A satellite carries two nitrogen bottles on a honeycomb bulkhead, each held by four M6 screws that pass right through it. Honeycomb crushes under a tightened screw, so each screw needs something solid around it inside the bulkhead.

The two skins are 1.5 mm aluminium with 50 mm between their inner faces, and have 6.6 mm holes on the screw's axis. The core will be bored to suit your part and filled with adhesive. The nearest other screw is over 190 mm away.

Each screw is tightened to 10 kN. A full bottle weighs at most 37 kg, with its centre 300 mm above the bulkhead. Launch at 7.5 g along the screws and 1 g across them puts up to 1.05 kN on one screw. Eight pieces a year.

The piece has to stand between the skins and hand the bottle's load to the honeycomb. It is therefore a plain cylinder exactly 50 mm long, so both skins lie on its ends.

The preload alone would allow a thin tube: on the full section, 10 kN is only 10 MPa. The diameter comes from the bond. At 36 mm the side has 5650 mm², and one screw's 1050 N loads the adhesive and the core around it with 0.19 MPa. A 12 mm insert would put three times that on the core.

Aluminium matches the skins, so heat doesn't strain the bond. The spool is turned from bar. The 6.6 mm bore is drilled from both ends, since it is more than seven diameters deep. Chamfers of 0.5 mm keep the edges from scraping adhesive off the core on the way in.

The model, in OpenSCAD:

```openscad
// Bottle spool. Potted in the core and bonded to both skins, it bears the preload of a bottle's screw.

$fn = 96;

CLEAR_6 = 6.6;  // ISO 273 medium
BULKHEAD_CORE = 50;
SPOOL_D = 36;
CHAMFER = 0.5;
eps = 0.01;

module through(d, h) {
    translate([0, 0, -eps])
        cylinder(d = d, h = h + 2 * eps);
}

difference() {
    rotate_extrude()
        polygon([
            [0, 0],
            [SPOOL_D / 2 - CHAMFER, 0],
            [SPOOL_D / 2, CHAMFER],
            [SPOOL_D / 2, BULKHEAD_CORE - CHAMFER],
            [SPOOL_D / 2 - CHAMFER, BULKHEAD_CORE],
            [0, BULKHEAD_CORE]
        ]);
    through(CLEAR_6, BULKHEAD_CORE);
}
```
